Rollers enter a crossed roller bearing through an 8 mm radial hole in its outer ring, and something must then close the hole and carry on the race. All radii are from the bearing's axis: the hole runs from 43.5 mm to 57 mm, and the race is a 90 degree vee for 5 x 4.8 mm rollers on an 86 mm pitch circle. A 1:50 taper pin, 4 mm at its small end, crosses the hole parallel to the axis at 52 mm radius; the small end lies 10 mm from the hole's centre. The piece is fitted for grinding the race, drawn out for loading and put back in the same place. Each roller that passes presses with up to 310 N. One goes in each of 800 bearings a year.

The rollers must not feel a joint, so the plug is of the same kind of steel as a race, 100Cr6. It is turned from bar and cross-drilled, the vee is milled into its end and hardened, and the shank is ground to 7.99 mm, a close fit in the hole. The cross hole's taper is then ground through ring and plug together.

Its last grinding happens in the ring, with the pin driven, so ring and plug get one continuous race. The tapered cross hole then brings it back to the same depth and angle.

An M3 thread in the outer end takes a rod to set the plug and draw it out. The thread runs into the pin's hole 2.7 mm down, so the rod needs a collar that stops it at 2.5 mm; screwed in deeper, it bars the pin. At its middle that end stops 0.15 mm short of the ring's outside, but it is flat and the ring is round, so at the sides a sharp rim would come within 0.01 mm. The rim is therefore broken by 0.3 mm, which leaves 0.03 mm there, so that nothing stands proud. The relief at the vee's point is 1 mm wide and milled straight across.

The model, in build123d:

```python
"""Loading plug. It lies along X, as far from Z as it sits in the ring. Its end carries on the race."""

from math import sqrt
from build123d import *

EDGE = 0.3  # broken edges
RACE_D, RACE_Z = 86, 12.5  # pitch circle, and its height over the output face
ROLLER_D = 5
RACE_DEPTH = ROLLER_D / sqrt(2)  # pitch circle to the point of each 90 degree vee
RACE_GAP = 1  # between the rings' lands
RELIEF_W, RELIEF_DEPTH = 1, 0.3  # run-out for the grinding wheel at the point of the vee
RING_D = 114
RING_BORE = RACE_D + RACE_GAP
LOAD_CIRCLE = 104
PIN_D = 4
PIN_TIGHT = PIN_D - 0.01  # the tapered hole at the pin's small end: 0.01 under the pin, which is driven in tight
PLUG_D = 8
PLUG_FIT = 0.01
PLUG_END = RING_D / 2 - EDGE / 2  # just under the ring's skin
PLUG_PIN_Z = 2.5
PIN_TAPER = 1 / 50
PULLER_M, PULLER_DEPTH = 3, 4  # for the rod that sets and draws the plug
DOWN = (Align.CENTER, Align.CENTER, Align.MAX)


def radial(angle, radius, z):
    """A place on a round wall, looking outward."""
    return Rot(0, 0, angle) * Pos(radius, 0, z) * Rot(0, 90, 0)


def hole(diameter, depth, mouth=0):
    Cylinder(diameter / 2, depth, align=DOWN, mode=Mode.SUBTRACT)
    if mouth:
        Cone(diameter / 2, diameter / 2 + mouth, mouth, align=DOWN, mode=Mode.SUBTRACT)


def section(points):
    """A section in the XZ plane through (radius, z) points."""
    with BuildSketch(Plane.XZ) as half:
        Polygon(*points, align=None)
    return half.sketch


def race(side, z):
    """The vee at height z with its relief, from the pitch circle outward (side 1) or inward (side -1)."""
    half = [(0, RACE_DEPTH), (RACE_DEPTH - RELIEF_W / 2, RELIEF_W / 2), (RACE_DEPTH + RELIEF_DEPTH, RELIEF_W / 2)]
    return [(RACE_D / 2 + side * r, z - side * h) for r, h in half] + [(RACE_D / 2 + side * r, z + side * h) for r, h in reversed(half)]


def taper_bore(z):
    """The diameter of the hole for the plug's pin, at height z over the output face."""
    return PIN_TIGHT + (z - PLUG_PIN_Z) * PIN_TAPER


relief = RACE_DEPTH + RELIEF_DEPTH
with BuildPart() as plug:
    with BuildSketch(Plane.YZ.offset(RING_BORE / 2)):
        Circle((PLUG_D - PLUG_FIT) / 2)
    extrude(amount=PLUG_END - RING_BORE / 2)
    chamfer(plug.edges().filter_by(GeomType.CIRCLE), EDGE)  # both ends: the outer rim stays under the ring's skin
    revolve(section(race(1, 0)), Axis.Z, mode=Mode.SUBTRACT)
    with Locations((RACE_D / 2, 0, 0)):  # the relief is milled straight across
        Box(2 * relief, 2 * PLUG_D, RELIEF_W, mode=Mode.SUBTRACT)
    with Locations((LOAD_CIRCLE / 2, 0, 0)):
        Cone(taper_bore(RACE_Z - PLUG_D) / 2, taper_bore(RACE_Z + PLUG_D) / 2, 2 * PLUG_D, mode=Mode.SUBTRACT)
    with Locations(radial(0, PLUG_END, 0)):
        hole(PULLER_M, PULLER_DEPTH, EDGE)

result = plug.part
```
